A transfer cart lowers its tyres on a carrier that slides 100 mm vertically. This part hangs from a cross beam and guides one of the carrier's two 60 mm square posts, which stand 200 mm apart. Heights are measured down from the beam's underside: the post's top moves between 4 and 104 mm, and the shelf it stands on rises to 309 mm. The post bears on bronze screws, M24 x 1.5 and 27 mm long with lock nuts, set to 0.2 mm play after welding. The post must be held fore and aft against tilting, and sideways toward the other post only. With the carrier down, 1.7 kN acts fore and aft on the post at floor level, 494 mm below the beam. Dust and splashes reach it. Eighty are needed a year.

The screws do the guiding, so the part only has to hold their threads stiffly, and no inside face needs machining. Sawn 90 x 90 x 8 S235 box tube does this. Its 74 mm bore leaves 7 mm round the post for tube tolerance, seam and weld pull, and the 8 mm wall gives five turns of thread.

It is 289 mm long and ends 20 mm above the raised shelf. The upper pair of pads sits 124 mm down, so their edges stay 8 mm below the post's top at full drop. The lower pair sits at 264 mm. That 140 mm spacing gives 1.7 x 370/140 = 4.5 kN on a lower pad. A fifth thread, level with the lower pair, faces the neighbouring post.

At the weld the bending is 1.7 kN x 494 mm / 62 cm³ = 14 MPa. The five threads are tapped in the sawn tube before it is welded on.

The model, in FreeCAD:

```python
"""Guide sleeve. It lies along X, with its lower end at x = 0 and the beam's underside at x = 289. Tapped for two wear pads in front, two behind, and one toward its neighbour."""

import FreeCAD as App
import Part
from FreeCAD import Vector

PLATE = 6
DECK_Z = 510
UNDER_DECK = DECK_Z - PLATE
CROSS = (100, 50, 5)  # box tubes: width, height, wall
CROSS_Z = UNDER_DECK - CROSS[1]
SLEEVE = (90, 90, 8)
SLEEVE_Z = 165
WEAR_UPS = (25, 165)
WEAR_D = 24


def box_radius(section):
    return 1.5 * section[2]


def rounded_bar(w, h, radius, length):
    """Solid bar along X from 0 to length, with its long edges rounded."""
    bar = Part.makeBox(length, w, h, Vector(0, -w / 2, -h / 2))
    return bar.makeFillet(radius, [e for e in bar.Edges if e.BoundBox.XLength > length / 2])


def box_tube(section, length):
    """Box tube along X from 0 to length."""
    w, h, wall = section
    outside = rounded_bar(w, h, box_radius(section), length)
    inside = rounded_bar(w - 2 * wall, h - 2 * wall, box_radius(section) - wall, length)
    return outside.cut(inside)


WEAR_SEATS = [(x, out) for out, ups in ((Vector(0, 0, 1), WEAR_UPS), (Vector(0, 1, 0), WEAR_UPS[:1]), (Vector(0, 0, -1), WEAR_UPS)) for x in ups]

# Each hole runs from the sleeve's axis out through one wall
holes = [Part.makeCylinder(WEAR_D / 2, SLEEVE[1], Vector(x, 0, 0), out) for x, out in WEAR_SEATS]

result = box_tube(SLEEVE, CROSS_Z - SLEEVE_Z)
for hole in holes:
    result = result.cut(hole)
Part.show(result)
```
